Service staff unplug a robot's forearm harness through a hatch in the back of the elbow. The hatch needs a cover that follows the elbow's curve.

Datum: the centre of the hatch and the machined floor round it.

- The recess is 105 × 85 mm with 11.5 mm corners. Its opening is about 95 × 63 mm.
- Four M4 threads in the floor, at ±20 mm along the length and ±36 mm across.
- The elbow's back is a cylinder of 170 mm radius whose axis runs across the hatch. It stands 11 mm above the floor at the centre, and from there its casting draft lowers it by 1.2° toward both long sides. The cover should lie flush with it.
- Screw heads under the cover stand up to 1 mm above the floor, as far as 46 mm from the centre along the length.
- Swings with the arm, carries no load. IP40, in view.
- Quantity: 800 a year.

Flush with a curved back means a curved skin, and at this volume a moulded ABS shell gives it without forming or finishing. The cover is 104 × 84 mm with 11 mm corners, so 0.5 mm stays free all round.

The 170 mm curve drops by 8 mm over half the length. The rim is therefore only about 3 mm high at both ends, against 10 mm in the middle of the long sides. With a 2.5 mm wall, the inside still clears the screw heads near the ends.

The four screws sit where the skin is still about 9 mm high. Their heads rest on 2 mm floors in deep wells and end some 4 mm below the surface. The bosses stand against the long sides of the rim, so they have only 2° of draft, and the inside corners a radius of 0.7 mm.

The model, in build123d:

```python
"""Elbow cover."""

import math
from collections import defaultdict, namedtuple
from functools import cache
from build123d import *

J2_X, J2_Z = 75, 335
ARM_L = 365
J4_Z = 90
FOREARM_L = 405
SEAM_X = 218  # J3 to the rolling seam
GAP = 1  # between links that turn on each other
STOCK = 2  # on cast faces that are machined
DRAFT = 1.2
COVER_WALL = 2.5
BOSS_DRAFT = 3
SLIM_COVE, SLIM_DRAFT = 0.7, 2  # where a boss stands against the rim, and more would sink the skin
CLEAR = {2: 2.4, 2.5: 2.9, 3: 3.4, 4: 4.5, 5: 5.5, 6: 6.6, 8: 9}
PAN_HEAD = {3: (5.6, 2.4), 4: (8, 3.1)}  # ISO 7045: head, height
Reducer = namedtuple("Reducer", "size d flange body_d body length out_d pcd screws screw out_pcd out_screws out_screw pilot spline cup hub_d hub bore pin race roller")
SIZE_32 = Reducer(32, 112, 51, 112, 51, 54, 72, 101, 8, 5, 55, 8, 8, 86, 14, 38, 26, 22, 14, 5, 72, 5)
SIZE_25 = Reducer(25, 86, 42, 86, 42, 45, 56, 77, 8, 4, 42, 8, 6, 66, 10, 32, 26, 22, 14, 5, 56, 4)
DRUM_R = 72.5
DRUM_END_R = 70.5
DRUM_END = -100
SLOPE = 47  # the back, tangent to the drum
HATCH_SINK = 5
BACK_SCREWS = [(s, y) for s in (-138, -22) for y in (-38, 38)]
LID_RIM = 5.5
LID_SINK = 4
Hub = namedtuple("Hub", "z r ring_r seat cover_r reducer neck root well screws window mouth")  # neck and root: cast radii
LOWER_HUB = Hub(0, 83, 78, 153, 84, SIZE_32, 41, 42.5, 71, [(52, 56), (-22, 73), (-9, -64)], (49, 70), 78)
UPPER_HUB = Hub(ARM_L, 66.5, 62.5, 143, 66, SIZE_25, 31.3, 32.1, 53, [(43, -40), (-23, -54), (-8, 43)], (36, 52), -78)
BEAM_Y = (-65, 57)
BEAM_H = 105
PARTING_Y = sum(BEAM_Y) / 2
BEVEL_W, BEVEL_TOP, BEVEL_LOW, BEVEL_R = 13, 15, 9, 10
BACK_X, BACK_R, BACK_TURN, BACK_END = 112, 170, 55, -44  # the back curves down to the drum
CARRIER_T = 8
BEAM_END = SEAM_X - GAP - CARRIER_T
ELBOW_END_R = 64
ELBOW_END = -86
HATCH_TURN, HATCH_L, HATCH_W, HATCH_CROWN = 28, 104, 84, 11
HATCH_SCREWS = [(s, y) for s in (-20, 20) for y in (-36, 36)]
FORK_Y = (-50, 42)
SIDE_SCREWS = [(41, 0), (-58, 44), (-58, -44), (-180, 45), (-180, -45)]
X = Vector(1, 0, 0)
Y = Vector(0, 1, 0)


def sin(angle):
    return math.sin(math.radians(angle))


def cos(angle):
    return math.cos(math.radians(angle))


def tan(angle):
    return math.tan(math.radians(angle))


def polar(r, angle):
    return r * cos(angle), r * sin(angle)


def across(y, side=1, x=0, z=0):
    return Plane((x, y, z), X, Y * side)


def ahead(x, side=1, y=0, z=0):
    return Plane((x, y, z), Y, X * side)


def side_view(y):
    """Sketch plane at y whose coordinates are x and z."""
    return across(y, -1)


def on(plane, spots=((0, 0),)):
    return [plane.from_local_coords(tuple(spot)) for spot in spots]


def outline(corners, plane=Plane.XY):
    """A face through corners (u, v) or (u, v, radius)."""
    with BuildSketch() as sketch:
        with BuildLine():
            Polyline(*[corner[:2] for corner in corners], close=True)
        make_face()
        for u, v, radius in (corner for corner in corners if len(corner) == 3):
            fillet(sketch.vertices().sort_by_distance((u, v, 0))[0], radius)
    return plane * sketch.face()


def oblong(u0, u1, v0, v1, radius=0, plane=Plane.XY):
    return outline([(u, v, radius) if radius else (u, v) for u, v in ((u0, v0), (u1, v0), (u1, v1), (u0, v1))], plane)


def turned(profile, plane=Plane.XY):
    """A profile of (radius, height) or (radius, height, fillet) revolved about the plane's normal."""
    with BuildPart() as body:
        revolve(outline(profile, Plane.XZ), Axis.Z)
    return plane * body.solid()


def rod(d, z0, z1, plane=Plane.XY, draft=0):
    """A round bar along the plane's normal; with draft it narrows from z0 to z1."""
    return turned([(0, z0), (d / 2, z0), (d / 2 - abs(z1 - z0) * tan(draft), z1), (0, z1)], plane)


def rim_of(body, face):
    """The edges of a lofted body that lie on one of its sections."""
    return [edge for edge in body.edges() if face.outer_wire().distance_to(edge @ 0.5) < 0.01]


J2_AXIS = across(0, 1, J2_X, J2_Z)
BACK_OUT = Vector(-sin(SLOPE), 0, cos(SLOPE))
BACK_SEAT = Plane(J2_AXIS.origin + BACK_OUT * (DRUM_R - HATCH_SINK), (cos(SLOPE), 0, sin(SLOPE)), BACK_OUT)


def lid_screws(end_r):
    return [polar(end_r - LID_RIM - 4, turn) for turn in (90, 210, 330)]


BACK_Z = J4_Z + BEAM_H / 2 - BACK_R


def back_plane(turn, sink):
    """A seat sunk into the elbow's curved back, its x pointing uphill."""
    out = Vector(-sin(turn), 0, cos(turn))
    return Plane(Vector(BACK_X, PARTING_Y, BACK_Z) + out * (BACK_R - sink), (cos(turn), 0, sin(turn)), out)


HATCH_SEAT = back_plane(HATCH_TURN, HATCH_CROWN)


def beam_section(y, inset, front):
    """The forearm's side outline at y, its top and back drawn in by inset."""
    r, floor = BACK_R - inset, J4_Z - BEAM_H / 2 - 10
    arc = [Vector(BACK_X - r * sin(turn), y, BACK_Z + r * cos(turn)) for turn in (0, BACK_TURN / 2, BACK_TURN)]
    corners = [arc[2], Vector(arc[2].X - (arc[2].Z - floor) / tan(BACK_TURN), y, floor), Vector(front, y, floor), Vector(front, y, arc[0].Z), arc[0]]
    return Face(Wire([Edge.make_three_point_arc(*arc), *[Edge.make_line(a, b) for a, b in zip(corners, corners[1:])]]))


@cache
def beam(wall=0, front=BEAM_END + STOCK):
    """The fixed half of the forearm with its bevelled edges, or with a wall the room inside it."""
    (y0, y1), floor, radius = BEAM_Y, J4_Z - BEAM_H / 2, BEVEL_R - wall
    lean, bevel = (PARTING_Y - y0 - BEVEL_W) * tan(DRAFT) + wall, BEVEL_W + wall / 2
    top, low = BEVEL_TOP + wall / 2, floor + BEVEL_LOW + wall / 2
    sections = [beam_section(y, inset, front) for y, inset in ((y0 + wall, top), (y0 + bevel, lean), (PARTING_Y, wall), (y1 - bevel, lean), (y1 - wall, top))]
    right, left = y0 + wall - 0.1, y1 - wall + 0.1
    underside = [(right, 2 * J4_Z), (right, low, radius), (y0 + bevel, floor + lean, radius), (PARTING_Y, floor + wall), (y1 - bevel, floor + lean, radius), (left, low, radius), (left, 2 * J4_Z)]
    with BuildPart() as body:
        loft(sections, ruled=True)
        fillet([edge for k in (0, 1, 3, 4) for edge in rim_of(body, sections[k]) if edge.center().X < front - 1 and edge.center().Z > floor], radius)
        extrude(outline(underside, ahead(BACK_END + wall)), amount=FOREARM_L, dir=X, mode=Mode.INTERSECT)
    return body.part


Cover = namedtuple("Cover", "seat screws thread floor")  # floor: plastic under the screw heads
COVERS = {
    "Shoulder drum cover": Cover(seat := across(DRUM_END + LID_SINK, -1, J2_X, J2_Z), on(seat, lid_screws(DRUM_END_R)), 4, 2),
    "Shoulder back cover": Cover(BACK_SEAT, on(BACK_SEAT, BACK_SCREWS), 4, 2),
    "Lower arm cover": Cover(across(LOWER_HUB.seat), on(side_view(LOWER_HUB.seat), LOWER_HUB.screws), 4, 2),
    "Upper arm cover": Cover(across(UPPER_HUB.seat, 1, 0, ARM_L), on(across(UPPER_HUB.seat, -1, 0, ARM_L), UPPER_HUB.screws), 4, 2),
    "Elbow drum cover": Cover(seat := across(ELBOW_END + LID_SINK, -1), on(seat, lid_screws(ELBOW_END_R)), 4, 2),
    "Elbow cover": Cover(HATCH_SEAT, on(HATCH_SEAT, HATCH_SCREWS), 4, 2),
    "Right fork cover": Cover(across(FORK_Y[0], -1), on(side_view(FORK_Y[0]), SIDE_SCREWS), 3, 2),
    "Left fork cover": Cover(across(FORK_Y[1]), on(side_view(FORK_Y[1]), SIDE_SCREWS), 3, 2),
}


def creases(room):
    """The sharp edges of a cover's room above its seat."""
    normals = defaultdict(list)
    for face in room.faces():
        for edge in face.edges():
            normals[edge].append(face.normal_at(edge @ 0.5))
    return [edge for edge, ways in normals.items() if ways[0].get_angle(ways[-1]) > 25 and max((edge @ t).Z for t in (0, 0.5, 1)) > 0]


def shell(name, outside, inside, cove=0, ribs=(), draft=BOSS_DRAFT, tight=None):
    """A cover, standing on its seat: its skin less its room, with a boss, a well and a hole at each screw.
    A deep room's corners are rounded by cove, except at the boss of a screw that stands tight under the sloping skin."""
    seat, screws, thread, floor = COVERS[name]
    well = PAN_HEAD[thread][0] + 1
    spots = [Plane(seat.to_local_coords(spot)) for spot in screws]
    bosses = [rod(well + 3.4, -2, 30, spot, -draft) for spot in spots]
    with BuildPart() as hollow:
        add(seat.location.inverse() * inside)
        add([boss for k, boss in enumerate(bosses) if k != tight], mode=Mode.SUBTRACT)
    *nooks, main = hollow.solids().sort_by(SortBy.VOLUME)  # nooks lie behind bosses that stand in a corner
    with BuildPart() as room:
        add(main)
        if cove:
            fillet(creases(room), cove)
        if tight is not None:
            add(bosses[tight], mode=Mode.SUBTRACT)
    with BuildPart() as cover:
        add(seat.location.inverse() * outside)
        add([room.part, *nooks], mode=Mode.SUBTRACT)
        for rib in ribs:
            add(rib)
        add([rod(well, floor, 30, spot, -BOSS_DRAFT) for spot in spots], mode=Mode.SUBTRACT)
        add([rod(CLEAR[thread], -1, floor + 1, spot) for spot in spots], mode=Mode.SUBTRACT)
    return cover.part


def hatch_patch(skins, seat, s0, s1, half, radius, wall=0):
    """What a drafted frame on a seat cuts out of a link's skin."""
    rims = [oblong(s0 + inset, s1 - inset, inset - half, half - inset, radius - inset, seat.offset(height)) for inset, height in ((wall, -wall), (wall + 0.4, HATCH_CROWN + 1))]
    with BuildPart() as patch:
        add(skins)
        loft(rims, ruled=True, mode=Mode.INTERSECT)
    return patch.part


result = shell('Elbow cover', *[hatch_patch(beam(wall), HATCH_SEAT, -HATCH_L / 2, HATCH_L / 2, HATCH_W / 2, 11, wall) for wall in (0, COVER_WALL)], SLIM_COVE, draft=SLIM_DRAFT)
```
